A beach cleaning robot shakes sand out of its litter bin. This part carries the bin on four rubber mounts and passes the shaking on to it.

Datum: x = 0 on the centreline, y = 0 at the front mounts, z = 0 on top of the mounts; y runs rearward.

- Mounts: M6 threads at x ±275, y 0 and 270.
- Bin: 584 wide, y −41 to 279, underside at z 14. It hangs by side ears whose undersides lie at z 212 and reach x ±322. Two hand knobs, M6, hold it at x ±310, y 119.
- A rectangular crossbeam, 25.4 deep and 76.2 high, fills y −74 to −49, z 6 to 82, and is cut to length to suit this part. It carries a vibration motor: 555 N at 3800 rpm.
- Load: 25 kg of litter and a bin of about 5 kg.
- Room: x ±340, and y up to 297.
- Salt water and falling sand.
- 40 a year.

The part has to hang a bin by its ears and lead a shaking force into it, in salt water. One blank of 1.9 mm stainless 304, laser cut and folded four times, does both without a seam of its own.

The floor takes the mounts. Two sides rise from it at x ±297, which leaves 3 mm beside the bin, and turn outward at the top into flanges 96 long. Their upper faces lie at z 212, under the ears. Holes of 8.7 there take press-in M6 nuts for the knobs.

At the front each side stands 86 high, 4 above the crossbeam, so the beam's ends can be welded to it over their whole height. Behind that the sides slope up to the flanges and down again to the tail, since the bin's load enters at the top and leaves at the mounts.

A 490 × 314 window in the floor lets the sifted sand fall through. Windows in the sides save weight.

CAD program (build123d, mm):

```python
"""Cradle. Drawn in the robot's frame: the brief's datum lies at y = 735, z = 138.05 here."""

import math
from build123d import *

SKIN = 1.9
TUBE = 38.1
SEAM = 0.3  # root gap of a welded corner
CLEAR = {3: 3.4, 4: 4.5, 5: 5.5, 6: 6.6, 8: 9, 10: 11, 12: 13}
CLINCH_HOLE = {4: 5.4, 5: 6.4, 6: 8.7}
LOW_Z = 99
CRADLE_YS = (735, 1005)
MOUNT_X = 275
TRAY_Z = LOW_Z + TUBE / 2
BIN_YS = (694, 1014)
BIN_ZS = (152, 350)
BIN_EAR = 322
BIN_Y, KNOB_X, RUBBER_HIGH = sum(BIN_YS) / 2, 310, 20
CRADLE_Z, CRADLE_HALF, CRADLE_FRONT, CRADLE_BACK = TRAY_Z + RUBBER_HIGH, 297, 661, 1022
SHAKER_TUBE = (25.4, 76.2)
SHAKER_Z = 182


def side(x):
    """The sketch plane (y, z) at that x; it looks toward +x."""
    return Plane.YZ.offset(x)


def level(z):
    return Plane.XY.offset(z)


def oblong(u0, u1, v0, v1, r=0):
    return [(u0, v0, r), (u1, v0, r), (u1, v1, r), (u0, v1, r)]


def pads(plane, outlines, depth, mode=Mode.ADD):
    """Extrudes outlines of (u, v) or (u, v, corner radius)."""
    faces = []
    for outline in outlines:
        with BuildSketch(plane) as drawn:
            turning = sum(a[0] * b[1] - a[1] * b[0] for a, b in zip(outline, outline[1:] + outline[:1]))
            Polygon(*[p[:2] for p in outline[::1 if turning > 0 else -1]], align=None)
            for u, v, r in [p for p in outline if len(p) > 2 and p[2]]:
                fillet(drawn.vertices().sort_by_distance((u, v, 0))[0], r)
        faces += drawn.sketch.faces()
    extrude(faces, amount=depth, dir=plane.z_dir, mode=mode)


def pad(plane, outline, depth, mode=Mode.ADD):
    pads(plane, [outline], depth, mode)


def cut(plane, outline, depth):
    pads(plane, [outline], depth, Mode.SUBTRACT)


def bosses(plane, centres, d, depth, mode=Mode.ADD):
    with BuildSketch(plane) as drawn:
        with Locations(*centres):
            Circle(d / 2)
    extrude(drawn.sketch, amount=depth, mode=mode)


def holes(plane, centres, d, depth):
    bosses(plane, centres, d, depth, Mode.SUBTRACT)


def folded(walls, bends, thick, inward, relief=0, radius=None):
    """Sheet metal. walls: the corners of each flat on one face of the sheet; the metal lies toward inward from the first.
    bends: pairs of flats, each hanging on one named before. Where other flats meet, a seam is left. relief: a notch at each end of a bend."""
    radius = radius or thick
    walls = [[Vector(p) for p in wall] for wall in walls]
    sides = lambda wall: list(zip(wall, wall[1:] + wall[:1]))
    normal = lambda wall: sum((a.cross(b) for a, b in sides(wall)), Vector()).normalized()

    def shared(i, j):
        for m, (a, b) in enumerate(sides(walls[i])):
            way = (b - a).normalized()
            for n, (c, d) in enumerate(sides(walls[j])):
                low, high = sorted(((c - a).dot(way), (d - a).dot(way)))
                if (c - a).cross(way).length + (d - a).cross(way).length < 0.01 and min(high, (b - a).length) - max(low, 0) > 1:
                    return m, n, way, (d - c).dot(way) > 0

    if normal(walls[0]).dot(Vector(inward)) > 0:
        walls[0].reverse()
    for i, j in bends:
        if shared(i, j)[3]:
            walls[j].reverse()
    normals, setback, folds = [normal(wall) for wall in walls], [[0.0] * len(wall) for wall in walls], []
    for i, j in [(i, j) for i in range(len(walls)) for j in range(i + 1, len(walls)) if shared(i, j)]:
        m, n, way, _ = shared(i, j)
        angle = math.atan2(normals[i].cross(normals[j]).dot(way), normals[i].dot(normals[j]))
        reach = thick * (angle > 0) + radius * ((i, j) in bends)
        setback[i][m] = setback[j][n] = reach * math.tan(abs(angle) / 2) + SEAM / 2 * ((i, j) not in bends)
        if (i, j) in bends:
            folds.append((i, m, j, n, way, angle))
    flats = []
    for wall, up, back in zip(walls, normals, setback):
        ins = [up.cross(b - a).normalized() for a, b in sides(wall)]
        flats.append([p + (ins[k] * (back[k] - c * back[k - 1]) + ins[k - 1] * (back[k - 1] - c * back[k])) / (1 - c * c) for k, p in enumerate(wall) for c in [ins[k].dot(ins[k - 1])]])
    solids = [Solid.extrude(Face(Wire.make_polygon(flat)), -up * thick) for flat, up in zip(flats, normals)]
    for i, m, j, n, way, angle in folds:
        (a, b), (c, d), up = sides(flats[i])[m], sides(flats[j])[n], normals[i]
        start, end = a + way * (max(0, (d - a).dot(way)) + relief), b + way * (min(0, (c - b).dot(way)) - relief)
        edge = Face(Wire.make_polygon([start, end, end - up * thick, start - up * thick]))
        axis = Axis(start - up * (radius + thick), way) if angle > 0 else Axis(start + up * radius, -way)
        solids.append(Solid.revolve(edge, abs(math.degrees(angle)), axis))
    add(solids[0].fuse(*solids[1:], tol=1e-4))


def strip(points, u0, u1, across="x"):
    """The flats of a bent strip whose section is points, from u0 to u1 across."""
    place = {"x": lambda u, p: (u, *p), "y": lambda u, p: (p[0], u, p[1])}[across]
    return [[place(u0, a), place(u1, a), place(u1, b), place(u0, b)] for a, b in zip(points, points[1:])]


top, half, start, brow = BIN_ZS[1] - SKIN, CRADLE_HALF, CRADLE_FRONT - 3, SHAKER_Z + SHAKER_TUBE[1] / 2 + 4
upright = [(start, CRADLE_Z), (CRADLE_BACK, CRADLE_Z), (CRADLE_BACK, CRADLE_Z + 25), (BIN_Y + 50, top), (BIN_Y - 50, top), (BIN_YS[0], brow), (start, brow)]
walls = [*strip([(start, CRADLE_Z), (CRADLE_BACK, CRADLE_Z)], -half, half), *[[(s * half, *p) for p in upright] for s in (1, -1)]]
walls += [wall for s in (1, -1) for wall in strip([(s * half, top), (s * BIN_EAR, top)], BIN_Y - 48, BIN_Y + 48, "y")]
with BuildPart() as part:
    folded(walls, [(0, 1), (0, 2), (1, 3), (2, 4)], SKIN, (0, 0, 1))
    pad(level(CRADLE_Z), oblong(-245, 245, start + 25, CRADLE_BACK - 25, 15), SKIN, Mode.SUBTRACT)
    cut(side(-half), oblong(BIN_Y - 95, BIN_Y + 75, CRADLE_Z + 45, CRADLE_Z + 130, 20), 2 * half)
    holes(level(CRADLE_Z), [(s * MOUNT_X, y) for s in (-1, 1) for y in CRADLE_YS], CLEAR[6], SKIN)
    holes(level(BIN_ZS[1]), [(s * KNOB_X, BIN_Y) for s in (-1, 1)], CLINCH_HOLE[6], -SKIN)

result = part.part
```
